A small electric motor sits in an open cradle on its gearbox, and something must keep it pushed home yet let a pupil take it out without tools. Sizes in mm, back from the motor's front face.

- Motor: 25.1 long, 15.4 over its flats, rear edges rounded to 2.0. A round boss, 9.0 in diameter and 2.0 high, stands in the middle of its rear.
- Two solder tags stick out past one flat near the rear, 6.9 to either side of the middle.
- The cradle covers the front 11.6. Its outer flats are 8.8 from the motor's axis.
- A ramped lug on each outer flat is 4.4 wide and 1.8 high, with its catching face 3.2 back.
- In the robot, the edge of a screwed-down circuit board lies 2.7 behind the motor's rear, in the motor's way out. Behind the right-hand one of the robot's two motors, a standoff under the board, bolted to the chassis, is in the way too, about 4 behind.
- The motor weighs 18 g; the robot may be shaken or held nose down.
- 4,000 a year.

The load is tiny: 18 g weighs 0.18 N. What matters is a part that springs over the lugs many times, so I mould a U in polypropylene, 1.0 mm thick.

The U passes round the motor's rear and along both flats. Each leg ends in an eye of 5.8 x 5.5 mm, whose front edge hooks behind the lug, 3.2 mm back. To pass the lug a leg bends out by 1.8 mm over 24 mm: 1.5 x 1.0 x 1.8 / 24² = 0.5 % strain in the leg, easy for PP.

The strap is 12 mm wide at its tips and 11.5 mm at the rear, so it sits between the solder tags with 1.1 mm to spare on each side, and its tips slide past them with 0.9 mm. A 9.2 mm hole clears the rear boss and lets the strap lie flat on the motor. It leaves a strip of 1.1 x 1.0 mm on each side. These strips take the legs' bending too, on 2.3 mm of width instead of 11.5: at most 0.5 x 11.5 / 2.3 = 2.5 % strain, and less because they give. PP stands that again and again. The inner corners follow the motor's 2.0 mm edge.

One need is missed in the finished robot: a motor doesn't come out without tools. The strap unhooks by hand, but the motor must slide back 11.6 mm to leave the cradle, and the circuit board leaves it 2.7 mm. Behind the right-hand motor the board's standoff is in the way too, and it stays on the chassis when its screw in the board is undone. The board is held by plain screws and a lock nut, so a motor comes out only after a screwdriver has freed the board, and the right-hand one needs a spanner on the standoff's nut as well. So I ask the board's designer for fastenings that turn by hand, all under the chassis: a knurled M3 nut on the standoff's stud, and three M2 x 6 thumbscrews at the board's other corners. Once its plugs are pulled out, the board then lifts off by hand with the standoff on it, and the way behind both motors is clear. The strap needs no change for this, but until those fastenings are fitted the need stays missed.

The part in OpenSCAD (millimetres):

```openscad
// Motor strap: a U round the motor's rear, whose eyes hook on the lugs.
//
// z = 0 is the motor's front face; its rear lies toward -z, and its flats face x.
// BOX_FRONT, CRADLE_END and LUG_X are places along the gearbox; BOX_FRONT is the motor's front face.

$fn = 96;

DRAFT = 0.6;  // degrees, on the strap's long edges
SLOPE = tan(DRAFT);
BOX_FRONT = -25.8;
CRADLE_END = -37.4;
CRADLE_FLAT = 8.8;
LUG_X = -29.0;
LUG_L = 3.0;
LUG_W = 4.4;
MOTOR_D = 20.4;
MOTOR_FLATS = 15.4;
MOTOR_L = 25.1;
TAIL_D = 9.0;
CAP_EDGE_R = 2.0;
STRAP_W = 12.0;
STRAP_T = 1.0;
STRAP_TIP = -1.0;
eps = 0.01;

// What the strap encloses, grown by out from its inner face; it runs eps past the tip.
module strap_outline(out) {
    foot = -MOTOR_L - out;
    heel = MOTOR_FLATS / 2 + 0.1 + out;
    eye = CRADLE_FLAT + 0.02 + out;
    bend = CRADLE_END - BOX_FRONT - 0.3;
    r = CAP_EDGE_R + out;
    corner = 90 + atan((eye - heel) / (bend - foot));  // angle between foot and leg

    hull()
        for (side = [0, 1])
            mirror([side, 0]) {
                translate([heel - r / tan(corner / 2), foot + r])
                    circle(r);
                polygon([
                    [0, bend],
                    [eye, bend],
                    [eye + 0.12, STRAP_TIP],
                    [eye + 0.12, STRAP_TIP + eps],
                    [0, STRAP_TIP + eps]
                ]);
            }
}

// The strap's width, seen along x; its edges lean for the mould.
module strap_edges() {
    lean = MOTOR_L * SLOPE;
    polygon([
        [STRAP_W / 2 - lean, -MOTOR_L - STRAP_T],
        [STRAP_W / 2, STRAP_TIP],
        [-STRAP_W / 2, STRAP_TIP],
        [-STRAP_W / 2 + lean, -MOTOR_L - STRAP_T]
    ]);
}

module strap_eye() {
    r = 0.5;
    width = LUG_W + 1.4;
    length = LUG_L + 2.5;
    translate([0, LUG_X - BOX_FRONT - length / 2])
        offset(r = r)
            square([width - 2 * r, length - 2 * r], center = true);
}

difference() {
    intersection() {
        rotate([90, 0, 0])
            linear_extrude(2 * STRAP_W, center = true)
                difference() {
                    strap_outline(STRAP_T);
                    strap_outline(0);
                }
        rotate([90, 0, 90])
            linear_extrude(2 * MOTOR_D, center = true)
                strap_edges();
    }
    rotate([90, 0, 90])
        linear_extrude(2 * MOTOR_D, center = true)
            strap_eye();
    translate([0, 0, -MOTOR_L])
        cylinder(r = TAIL_D / 2 + 0.1, h = 4 * STRAP_T, center = true);
}
```
